- Inner link of a folding wafer arm in a vacuum load lock. It turns with the reach shaft and carries the elbow. 12 a year.
- Datum: shaft axis, underside of the arm.
- Shaft: end 11.98 mm in diameter and 22 mm high, on a shoulder. A flat 5 mm from the axis, 5 to 17 mm up, faces away from the elbow.
- Elbow: a 10 mm pin 200 mm from the shaft, in two 10 x 19 x 5 bearings.
- An 8 mm thick gear, concentric with the elbow, lies on the top face and turns with the arm. Its two M3 threads lie 13.5 mm toward the shaft and 4.5 mm to either side.
- The plate that links the elbow pins passes 1 mm below.
- A parallel arm at the same height, 18 mm wide with 28 mm eyes, comes within 24 mm between centrelines.
- Load: payload and outer arm tilt the elbow with 4 N m; shaft torque 3 N m.
- Vacuum to 0.001 Pa.

The arm must carry an overhung tray without tilting, in little room. I mill it from 6061-T6 bar: its own weight adds to the droop, and steel would weigh nearly three times as much.

The elbow eye is 22 mm high, with a bearing seat at either face. Over 17 mm between bearing centres, the 4 N m load each with about 4 / 0.017 = 235 N. A 16.5 mm bore between the seats leaves a shoulder for each outer ring.

The shank is 18 mm wide. At full reach the parallel arm's 28 mm eye then clears it by 24 − 14 − 9 = 1 mm, so neither can grow much.

At the shaft a plain 12 mm bore takes the hub, and an M5 set screw through the end bears on the flat. The gear's two screws come up from below. Their heads are countersunk, because the elbow plate passes under them with only 1 mm to spare.

The part in build123d (millimetres):

```python
"""Drive arm."""

from functools import cache
from build123d import *

CLEAR = {3: 3.4, 4: 4.5, 5: 5.5, 6: 6.6, 8: 9, 10: 11}  # clearance holes by thread
BEARING_FIT = 0.01
MIDDLE = ((0, 0),)
UP = (0, 0, 1)
RIGHTWARD = (1, 0, 0)
REARWARD = (0, 1, 0)
WAYS = {"X": RIGHTWARD, "Y": REARWARD, "Z": UP}


def across(axis, level):
    return {"X": Plane.YZ.offset(level), "Y": Plane.XZ.offset(-level), "Z": Plane.XY.offset(level)}[axis]


def slab(w, h, a, b, at=MIDDLE, axis="Z", r=0, mode=Mode.ADD):
    with BuildSketch(across(axis, a)) as outline:
        with Locations(*at):
            RectangleRounded(w, h, r) if r else Rectangle(w, h)
    extrude(outline.sketch, b - a, dir=WAYS[axis], mode=mode)


def disc(d, a, b, at=MIDDLE, axis="Z", inner=0, mode=Mode.ADD):
    with BuildSketch(across(axis, a)) as outline:
        with Locations(*at):
            Circle(d / 2)
            if inner:
                Circle(inner / 2, mode=Mode.SUBTRACT)
    extrude(outline.sketch, b - a, dir=WAYS[axis], mode=mode)


def bore(d, a, b, at=MIDDLE, axis="Z", inner=0):
    disc(d, a, b, at, axis, inner, Mode.SUBTRACT)


def turned(profile, at=Location(), mode=Mode.ADD):
    """Revolves a closed profile of (radius, height) about the z axis of "at"; a third number chamfers that corner."""
    with BuildSketch(Plane.XZ) as section:
        Polygon(*(p[:2] for p in profile), align=None)
        for r, z, size in (p for p in profile if len(p) > 2):
            chamfer(section.vertices().sort_by_distance((r, z))[0], size)
    revolve(at * section.sketch, Axis.Z.located(at), mode=mode)


def sink(profile, a, b, at, axis):
    """Sinks a round form of (radius, depth) from the face at a toward b."""
    with BuildPart(mode=Mode.PRIVATE) as form:
        turned([(0, 0), *profile])
    with Locations(*(Plane(across(axis, a).from_local_coords(p), z_dir=Vector(WAYS[axis]) * (b - a)) for p in at)):
        add(form.part, mode=Mode.SUBTRACT)


def lead_in(d, a, b, at=MIDDLE, axis="Z"):
    """The chamfer at the mouth of a bore."""
    depth = abs(b - a)
    sink([(d / 2 + depth, 0), (d / 2, depth), (0, depth)], a, b, at, axis)


GROUND = Location()
FLIP = Rot(0, 180, 0)


def on(base, points, out=0, turn=Location()):
    return [base * Pos(u, v, out) * turn for u, v in points]


BEARINGS = {686: (6, 13, 5), 6800: (10, 19, 5), 6802: (15, 24, 5), 6001: (12, 28, 8), 6008: (40, 68, 15)}


def seat(code):
    return BEARINGS[code][1] - BEARING_FIT  # M7


def countersinks(d, face, at, turn=Location()):
    for place in on(GROUND, at, face, turn):
        turned([(0, 0), (1.12 * d, 0), (0, -1.12 * d)], place, Mode.SUBTRACT)


LINK = 200
LINK_W = 18
EYE_D = 28
EYE_H = 22
ARM_HUB = 12
EYE_BEARINGS = (EYE_H - BEARINGS[6800][2], 0)
GEAR_HOLES = [(13.5, -4.5), (13.5, 4.5)]


def bearing_seats(at):
    for level in EYE_BEARINGS:
        bore(seat(6800), level, level + BEARINGS[6800][2], at)
    lead_in(seat(6800), 0, 0.3, at)
    lead_in(seat(6800), EYE_H, EYE_H - 0.3, at)
    bore(16.5, 0, EYE_H, at)


def link_blank(seats):
    slab(LINK, LINK_W, 0, EYE_H, [(LINK / 2, 0)])
    disc(EYE_D, 0, EYE_H, [(0, 0), (LINK, 0)])
    fillet([e for e in edges().filter_by(Axis.Z) if abs(abs(e.center().Y) - LINK_W / 2) < 0.01], 8)
    bearing_seats(seats)


@cache
def make_drive_arm():
    holes = [(LINK - u, v) for u, v in GEAR_HOLES]
    with BuildPart() as arm:
        link_blank([(LINK, 0)])
        bore(ARM_HUB, 0, EYE_H)
        bore(5, -EYE_D, 0, [(0, EYE_H / 2)], "X")
        bore(CLEAR[3], 0, EYE_H, holes)
        countersinks(3, 0, holes, FLIP)
    return arm.part


result = make_drive_arm()
```
